The tip of a robot thumb is moved by a link whose pins have play. A spring at the tip's joint must press the tip open at all times, so that this play never shows.
- Torque: at least 8 N mm with the thumb open and at most 25 after the tip has curled 37°.
- It sits on the joint's pivot, 3.97 mm across, in a slot 4.4 mm wide.
- Points (y, z) in mm from the pivot, y to the thumb's back, z to the tip, thumb open. The link's eye, 4 across, is centred 5.1 from the pivot on the palm side.
- Inner segment: back wall at y = 10, below the pivot. A motor's cap, its edge bevelled by 0.8, fills the space up to y = 8.9 from z = −3.9 down; from z = −6.9 down the motor itself reaches y = 9.7.
- Tip segment: its wall is about 6.1 behind the pivot at z = 10.
- One million curls.

A torsion spring round the pivot uses space that is otherwise empty. It is bent from 0.6 mm spring wire, in 4.8 coils of 4.9 mm mean diameter. That makes 5.5 mm outside, which passes the link's eye, and 3.7 mm along the pivot, inside the slot.

With its legs the rate is about 16 N mm per radian. Preset to 10 N mm with the thumb open, it reaches about 20.3 at 37°. The bent leg's end, 6.3 mm below the pivot, then pushes on its wall with 20.3 / 6.3, about 3.2 N. The coils start 8.3 mm above that end, so the wire there carries 3.2 × 8.3, about 27 N mm. It sees 32 × 27 / (π × 0.6³), about 1,270 MPa, or 1,400 with the curvature of the coils; its life is still to be tested.

The program draws the spring under that preset. It must be wound with its straight leg 10 / 16 rad, about 36°, further back, which makes 4.7 coils of 5.0 mm mean diameter. Wound as drawn, it would not press at all with the thumb open.

The coils wind tighter as the tip curls. The inside shrinks from 4.3 to 4.2 mm and never grips the pivot. But both walls push the legs toward the palm, so the coils lean on the pivot's back, with about 2.6 N open and 5 N curled. At a friction of 0.15 that takes 0.8 of the 10 N mm with the thumb open. The coils also move 0.17 mm before they meet the pivot, which eases both legs and takes another 0.7. About 8.5 are left, and 8 are needed.

One leg runs straight up to the tip segment's back wall. The other goes backward first, then has a knee of 43° and a 3 mm end, which slips between the motor's cap and the inner segment's wall.

The part in CadQuery (millimetres):

```python
"""Thumb spring, as it sits with the thumb open. Here x and y are the brief's y and z, and z runs along the pivot."""

import math
import cadquery as cq

COIL_WIRE, COIL_R, COIL_PITCH, COIL_ENDS, COIL_LEGS = 0.6, 2.45, 0.64, (56, 1782), (8.7, 11.3)  # the torsion spring on the tip's pivot; its ends' angles
KNEE_R, KNEE_ANGLE, SHIN_L = 1, 43, 3  # its first leg is bent down beside the motor's cap


def turned(point, angle):
    a = math.radians(angle)
    y, z = point
    return cq.Vector(y * math.cos(a) - z * math.sin(a), y * math.sin(a) + z * math.cos(a), 0)


def coil_path():
    """A leg with a knee, the coils about z, and the other leg."""
    start, end = COIL_ENDS
    height = COIL_PITCH * (end - start) / 360
    helix = cq.Wire.makeHelix(COIL_PITCH, height, COIL_R).Edges()[0]
    coils = helix.moved(cq.Location(cq.Vector(0, 0, -height / 2), cq.Vector(0, 0, 1), start))
    first, last = (turned((0, length), angle) for length, angle in zip(COIL_LEGS, COIL_ENDS))
    thigh = coils.startPoint() - first
    knee = [thigh + turned((KNEE_R, 0), start - a) - turned((KNEE_R, 0), start) for a in (KNEE_ANGLE, KNEE_ANGLE / 2, 0)]
    foot = knee[0] - turned((0, SHIN_L), start - KNEE_ANGLE)
    return cq.Wire.assembleEdges([
        cq.Edge.makeLine(foot, knee[0]),
        cq.Edge.makeThreePointArc(*knee),
        cq.Edge.makeLine(thigh, coils.startPoint()),
        coils,
        cq.Edge.makeLine(coils.endPoint(), coils.endPoint() + last),
    ])


def make_thumb_spring():
    """Wound tighter as the tip closes; it presses with 10 N mm open and 20 closed, and so takes up the play of the link.
    Its ends bear on the back walls of the tip and the inner segment, 6 and 10 behind the pivot."""
    path = coil_path()
    return (
        cq.Workplane(cq.Plane(path.startPoint(), normal=path.tangentAt(0)))
        .circle(COIL_WIRE / 2)
        .sweep(path, isFrenet=True, transition="transformed")
    )


result = make_thumb_spring()
```
